- Purpose: carries one end of a small pinion shaft in a robot wrist and lets a fitter set its tooth mesh by moving that end 0.3 mm nearer to or further from the large gear.
- Housing: aluminium, with a blind bore of 19 mm, 6.5 mm deep. Its mouth is the datum. A 3.4 mm hole through the bore's floor gives the only access for a tool once the shaft is in.
- Bearing: 5 × 16 × 5 mm, with a flange 18 mm across and 1 mm thick that stays outside the mouth.
- An M3 set screw comes in from the side, 4.5 mm below the mouth, to lock the setting.
- Load: about 500 N radially at peak torque, in either direction.
- Lightly greased. One per arm, 300 arms a year.

Turning an eccentric moves the shaft without slides or shims. The outside is 18.98 mm, an easy turning fit in the 19 mm bore. The bearing's seat is bored 0.3 mm off centre. From the middle setting, a quarter turn either way gives the full 0.3 mm.

The wall is still 1.2 mm at its thinnest, so I use C45 rather than aluminium. The seat is 4.4 mm deep: the bearing enters by 4 mm until its flange stops it, and never touches the floor. That leaves a 2.1 mm floor, broached through for a 2 mm hex key that reaches it from behind.

At peak load the bush is twisted by only 500 N × 0.3 mm = 0.15 N m, which the set screw can hold. The blank is turned, then bored off centre on the mill, broached and blackened.

The part in FreeCAD (millimetres):

```python
"""Front bush."""

import math
import FreeCAD as App
import Part
from FreeCAD import Vector

EDGE = 0.3
SLIP = 0.04
F625_OD = 16
F625_WIDTH = 5
F625_FLANGE_T = 1
BUSH_WALL = 1.5
BUSH_L = 6.5
BUSH_THROW = 0.3
BUSH_KEY = 2
BUSH_EDGE = 0.15


def seat(spot, d, depth):
    """A reamed or bored hole with a lead-in at its mouth."""
    bore = Part.makeCylinder(d / 2, depth, spot)
    lead = Part.makeCone(d / 2 + EDGE, d / 2, EDGE, spot)
    return bore, lead


def bush_blank(od):
    blank = Part.makeCylinder((od + 2 * BUSH_WALL - SLIP / 2) / 2, BUSH_L)
    rims = [e for e in blank.Edges if isinstance(e.Curve, Part.Circle)]
    return blank.makeChamfer(BUSH_EDGE, rims)


def hexagon(across):
    radius = across / 2 / math.cos(math.radians(30))
    corners = [
        Vector(radius * math.cos(math.radians(60 * i)), radius * math.sin(math.radians(60 * i)), 0)
        for i in range(6)
    ]
    return Part.Face(Part.makePolygon(corners + corners[:1]))


bush = bush_blank(F625_OD)
for tool in seat(Vector(BUSH_THROW, 0, 0), F625_OD, F625_WIDTH - F625_FLANGE_T + 0.4):
    bush = bush.cut(tool)

# hexagon key hole, with a lead-in at the top
key_r = (BUSH_KEY - 0.1) / 2
bush = bush.cut(Part.makeCone(key_r, key_r + BUSH_EDGE, BUSH_EDGE, Vector(0, 0, BUSH_L - BUSH_EDGE)))
bush = bush.cut(hexagon(BUSH_KEY).extrude(Vector(0, 0, BUSH_L)))

result = bush.removeSplitter()
Part.show(result)
```
